The rod takes a 40 mm air piston's force out to a tool plate. Measure from the shoulder that bears on the piston, positive toward the plate.

- Piston: a 16 mm socket 2.5 mm deep, then an M10 thread that ends at −14.5 mm. An 8 x 1.5 mm O-ring at the socket's floor, in a 10.4 mm recess 2.5 mm deep, must stop air leaking along the thread.
- Plate: its seat is at 103 mm, and an M8 bolt reaches 10.5 mm into the rod.
- A 16 mm lip seal sweeps the rod from 6 to 86 mm and is slipped on over the plate end.
- Both joints are tightened, the piston's to 16 N m, so the rod must be held against turning.
- Load: 4.1 kN of tension at each outward stop, 1,257 N of thrust. Separate guides take the side load.
- Air may be damp; −10 to 60 °C. Yearly need: 6,000.

Side loads don't reach this rod, so C45 is strong enough without through-hardening. It is turned, ground, then hard chromed and polished for the lip seal and against damp air. It is ground 0.07 mm under 16 mm to leave room for chrome; the threads are masked.

The M10 stud is 14 mm long. Its 8 mm relief, 2.5 mm wide with rounded roots, both ends the thread and seats the O-ring. It is the weakest section: the stop alone would put 4,100 / 50 = 82 MPa on it, and tightening already stretches it with 16 / (0.2 × 0.01) = 8,000 N, or 160 MPa.

Two flats, 14 mm across, take a spanner at the plate end. They are 7 mm long and run out in a ramp, so the seal rides up over them without being cut, and they finish beyond the 86 mm that the seal sweeps. The M8 hole is threaded 14 mm deep, 3.5 mm more than the bolt needs.

The part in FreeCAD (millimetres):

```python
"""Piston rod. Origin: the shoulder that seats in the piston."""

import math
import FreeCAD as App
import Part
from FreeCAD import Vector

STROKE = 75
TRAVEL = STROKE + 0.5  # between the bumpers, so that the stroke holds +1.5/0
ROD = 16  # piston rod and guide rods
GAP = 10  # plate to body, retracted; it can pinch a finger, so the machine guards it
MOUTH = 0.3
BODY_L = 119
M8 = (8, 1.25, 6.8)
M10 = (10, 1.5, 8.5)
POINT = 140  # carbide drills
SEAT_ANGLE = 30
HEAD_FACE = 10.5
COLLAR_FACE = 12
BUMPER_T = 4
PISTON_L = BODY_L - TRAVEL - HEAD_FACE - COLLAR_FACE - 2 * BUMPER_T
PISTON_EDGE = 0.3
HUB_L = 2
PISTON_SOCKET = 2.5  # H7 pilot for the rod
CENTRE_SEAT = 1
PISTON_ROD_D = ROD - 0.07
PISTON_X = HEAD_FACE + BUMPER_T  # the piston's rear face, retracted
ROD_X = PISTON_X + PISTON_L + HUB_L - PISTON_SOCKET  # the rod's shoulder, retracted
PISTON_ROD_L = BODY_L + GAP + CENTRE_SEAT - ROD_X
ROD_THREAD, ROD_DRILL, ROD_LEAD = 14, 17.5, 1
STUD_L, STUD_RELIEF_D, STUD_RELIEF, STUD_RELIEF_R, STUD_EDGE = 14, 8, 2.5, 1, 1.1
FLATS, FLATS_L = 14, 7  # for a 14 mm spanner; they run out in a ramp that the rod seal slips over


def tan(degrees):
    return math.tan(math.radians(degrees))


def line(*points):
    """Straight edges through (radius, height) points."""
    return Part.makePolygon([Vector(x, 0, z) for x, z in points]).Edges


def arc(*points):
    """An arc through three (radius, height) points."""
    return Part.Arc(*[Vector(x, 0, z) for x, z in points]).toShape()


def half_section(edges):
    """A face within a closed chain of edges, ready to revolve about Z."""
    return Part.Face(Part.Wire(edges))


def revolve(face):
    return face.revolve(Vector(0, 0, 0), Vector(0, 0, 1), 360)


def tapped(thread, depth, drilled):
    """A tapped hole down from z = 0, with a chamfered mouth and the drill's point."""
    major, drill = thread[0] / 2, thread[2] / 2
    return revolve(half_section(line((0, 0), (major + MOUTH, 0), (major, -MOUTH), (major, -depth), (drill, -depth),
                                     (drill, -drilled), (0, -drilled - drill / tan(POINT / 2)), (0, 0))))


r, stud = PISTON_ROD_D / 2, M10[0] / 2

# thread relief with round roots, which seats the piston's O-ring
root = STUD_RELIEF_D / 2
bow = STUD_RELIEF_R * (1 - math.sqrt(0.5))
relief = [
    arc((stud, -STUD_RELIEF), (root + bow, bow - STUD_RELIEF), (root, STUD_RELIEF_R - STUD_RELIEF)),
    *line((root, STUD_RELIEF_R - STUD_RELIEF), (root, -STUD_RELIEF_R)),
    arc((root, -STUD_RELIEF_R), (root + bow, -bow), (stud, 0)),
]

rod = revolve(half_section([
    *line((0, -STUD_L), (stud - STUD_EDGE, -STUD_L), (stud, STUD_EDGE - STUD_L), (stud, -STUD_RELIEF)),
    *relief,
    *line((stud, 0), (r - PISTON_EDGE, 0), (r, PISTON_EDGE), (r, PISTON_ROD_L - ROD_LEAD),
          (r - ROD_LEAD * tan(SEAT_ANGLE), PISTON_ROD_L), (0, PISTON_ROD_L), (0, -STUD_L)),
]))
rod = rod.cut(tapped(M8, ROD_THREAD, ROD_DRILL).translated(Vector(0, 0, PISTON_ROD_L)))

# spanner flats
inner, outer = FLATS / 2, ROD - FLATS / 2
ramp_end = PISTON_ROD_L - FLATS_L - (ROD - FLATS) / tan(SEAT_ANGLE)
flat = half_section(line((inner, PISTON_ROD_L), (inner, PISTON_ROD_L - FLATS_L), (outer, ramp_end),
                         (outer, PISTON_ROD_L), (inner, PISTON_ROD_L)))
flat = flat.translated(Vector(0, -r, 0)).extrude(Vector(0, 2 * r, 0))
rod = rod.cut(flat).cut(flat.mirror(Vector(0, 0, 0), Vector(1, 0, 0)))

result = rod
Part.show(result)
```
